A toy robot carries its lithium cell on its back, under a cover that a child must not be able to open without a tool. We need that cover, 100,000 a year.

Datum: the middle of the back's flat face, which is 63 mm wide. From 9.5 mm below the datum the face narrows, to 46 mm at its lower edge, 21 mm below the datum.
- Two posts, 26.6 mm left and right, stand 8 mm off the face and are 4.8 mm thick at the top. Each has a pilot for a 2.3 mm thread-forming screw.
- The cell, 42.5 × 30.5 × 6.2 mm with its long side across, is centred on the datum and taped inside the cover. A 1.5 mm foam pad lies on it.
- Screw heads on a circuit board under it reach 8.9 mm off the face.
- At the lower edge, a micro-USB plug body of 11 × 8.5 mm enters on the centre line, 4.6 mm off the face.
- Also there, 11 mm to the robot's left, a switch knob sweeps 4 mm sideways, between 2.6 and 4.7 mm off the face.
- Keep within 21.5 mm above the datum (launcher bracket) and 26 mm below it (speaker holes).
- It must survive drops.

The stack sets the depth. Screw heads at 8.9 mm, 1.5 mm of foam, the 6.2 mm cell and a 1.6 mm wall add up to 18.2 mm. The cover is 19 mm deep, so nothing presses on the pouch.

It is one ABS tray, injection moulded and parted at its rim, so that it draws straight off the core. It is 62 mm wide and 40 mm high, inside the room between bracket and speaker.

Eight ribs, 4 mm high, stand round the cell with 0.3 mm of play. They keep the soft pouch off the side walls and the screw wells when the robot is dropped. Two wells sink the screw heads and seat on the posts, so opening it takes a screwdriver.

Both openings run out at the rim, and so need no slides: 12 mm wide for the plug, and 5 mm for the knob, 0.5 mm clear at each end of its sweep. Five louvre lines, 0.5 mm deep, leave 1.1 mm of wall.

The model, in FreeCAD:

```python
"""Backpack. Origin on the floor under the robot's middle: x to its left, y to its back, z up. The brief's datum is at (0, 25, 224.5)."""

import FreeCAD as App
import Part
from FreeCAD import Vector
from math import acos, copysign, cos, radians, tan

WALL = 1.6
KEY = 0.4  # how far bosses and ribs reach into a wall
CLEAR_D = 2.6
WELL_D = 7.4
WELL_BORE = 5.1
WELL_FLOOR = 1.5
SPIGOT = 0.8
TAPER = 0.7
FAR = 45  # far enough to pass the cover's outer face


def aft(u, v, height):
    """(-x, z) with heights toward +y."""
    return Vector(-u, height, v)


def both(half):
    """A whole outline from its +x half."""
    return [*half, *((-p[0], *p[1:]) for p in reversed(half) if p[0])]


def rect(u0, u1, v0, v1, r=0):
    return [(u0, v0, r), (u1, v0, r), (u1, v1, r), (u0, v1, r)]


PAD_Y = 25
PACK, PACK_Y = both([(24, 244.5, 5), (31, 236, 5), (31, 214, 5), (23, 204.3, 5)]), 44
PACK_SCREWS, PACK_MEET = [(-26.6, 224.5), (26.6, 224.5)], 33
CELL, CELL_Z, CELL_PLAY = (42.5, 30.5, 6.2), 224.5, 0.3  # a 603040 pouch at its largest, wrapped with its protection board
CHARGE_BOARD_Y = 31
MAIN_SWITCH_AT = (11, -8.2)
KNOB_W = 2
KNOB_TRAVEL = 2


def contour(outline, height, inset=0.0):
    """A closed wire through corners (u, v) or (u, v, radius), drawn inward by inset."""
    points = [Vector(p[0], p[1], 0) for p in outline]
    hand = copysign(1, sum(a.cross(b).z for a, b in zip(points, points[1:] + points[:1])))
    corners = []
    for k, p in enumerate(points):
        a, b = (p - points[k - 1]).normalize(), (points[(k + 1) % len(points)] - p).normalize()
        p = p + Vector(-a.y - b.y, a.x + b.x, 0) * (hand * inset / (1 + a.dot(b)))
        if outline[k][2]:
            r, turn = max(outline[k][2] - inset * copysign(1, hand * a.cross(b).z), 0.2), acos(a.dot(b))
            reach = r * tan(turn / 2)
            middle = p + (b - a).normalize() * (r * (1 / cos(turn / 2) - 1))
            corners.append([aft(q.x, q.y, height) for q in (p - a * reach, middle, p + b * reach)])
        else:
            corners.append([aft(p.x, p.y, height)])
    edges = []
    for here, ahead in zip(corners, corners[1:] + corners[:1]):
        if len(here) > 1:
            edges.append(Part.Arc(*here).toShape())
        edges.append(Part.LineSegment(here[-1], ahead[0]).toShape())
    return Part.Wire(edges)


def faceted(rings):
    """A ruled loft through contours whose straight edges are parallel, so that its facets are true planes."""
    faces = [Part.Face(rings[0]), Part.Face(rings[-1])]
    for low, high in zip(rings, rings[1:]):
        for a, b in zip(low.Edges, high.Edges):
            if isinstance(a.Curve, Part.Line):
                a0, a1 = a.valueAt(a.FirstParameter), a.valueAt(a.LastParameter)
                b0, b1 = b.valueAt(b.FirstParameter), b.valueAt(b.LastParameter)
                faces.append(Part.Face(Part.makePolygon([a0, a1, b1, b0, a0])))
            else:
                faces.append(Part.makeRuledSurface(a, b))
    return Part.makeSolid(Part.Shell(faces))


def tiers(outline, levels, grow=0.0):
    """An outline raised through levels (height, inset): draft, steps and chamfers."""
    return faceted([contour(outline, height, inset - grow) for height, inset in levels])


def prism(outline, start, end, draft=1.0):
    """An extrusion that narrows toward its end."""
    if not draft:
        return Part.Face(contour(outline, start)).extrude(Vector(0, end - start, 0))
    return tiers(outline, [(start, 0), (end, abs(end - start) * tan(radians(draft)))])


def turned(profile, at=(0, 0)):
    """A revolve of corners (radius, height) about the y direction."""
    way = Vector(1, 0.3, 0).normalize()
    points = [aft(at[0] + r * way.x, at[1] + r * way.y, h) for r, h in profile]
    section = Part.Face(Part.makePolygon(points + points[:1]))
    return section.revolve(aft(*at, 0), Vector(0, 1, 0), 360)


def well(at, face=0.0):
    """The tube that sinks a screw's head down to the post on the robot's back."""
    r, start, end = WELL_D / 2, face - SPIGOT, face + FAR
    return turned([(0, start), (r, start), (r + (end - start) * tan(radians(TAPER)), end), (0, end)], at)


def well_bore(at, face=0.0):
    """Its bore: the socket for the boss, the screw's hole and the room for head and driver."""
    bore, floor = WELL_BORE / 2, face + WELL_FLOOR
    return turned([(0, face - 1), (bore + 0.15, face - 1), (bore - 0.05, face), (CLEAR_D / 2, face), (CLEAR_D / 2, floor), (bore, floor),
                   (bore + FAR * tan(radians(TAPER)), floor + FAR), (0, floor + FAR)], at)


def backpack(offset):
    return tiers(PACK, [(PAD_Y + min(offset, 0), 0), (PACK_Y - 2.5 + offset / 2, 0.5), (PACK_Y + offset, 3 + offset * 0.6)], offset)


def pack_notches():
    """They pass a micro-USB plug's body, and the main switch's knob."""
    x, reach = -MAIN_SWITCH_AT[0], (KNOB_W + KNOB_TRAVEL) / 2 + 0.5
    return [prism(outline, PAD_Y - 1, CHARGE_BOARD_Y + top) for outline, top in ((rect(-6, 6, 202, 207.5), 3.2), (rect(x - reach, x + reach, 202, 207.5), -0.8))]


part = backpack(0)
part = part.cut([prism(rect(-17, 17, z - 1, z + 1, 0.8), PACK_Y - 0.5, PACK_Y + 1, 0) for z in (214, 219, 224, 229, 234)])  # louvre lines
part = part.cut(backpack(-WALL))

side, end = CELL[1] / 2 + CELL_PLAY, CELL[0] / 2 + CELL_PLAY  # ribs keep the pouch off the walls and the screws' wells
nests = [*(rect(x - 0.6, x + 0.6, CELL_Z + s * side, CELL_Z + s * 22) for x in (-16, 16) for s in (1, -1)),
         *(rect(s * end, s * 33, z - 0.6, z + 0.6) for z in (CELL_Z - 7, CELL_Z + 7) for s in (1, -1))]
ribs = [prism(outline, PACK_Y - WALL - 4, FAR, -1) for outline in nests]

# Bosses and ribs, trimmed where they have entered the wall.
core = backpack(KEY - WALL)
part = part.fuse([feature.common(core) for feature in [*(well(at, PACK_MEET) for at in PACK_SCREWS), *ribs]])
part = part.removeSplitter()
part = part.cut([*(well_bore(at, PACK_MEET) for at in PACK_SCREWS), *pack_notches()])

result = part.removeSplitter()
Part.show(result)
```
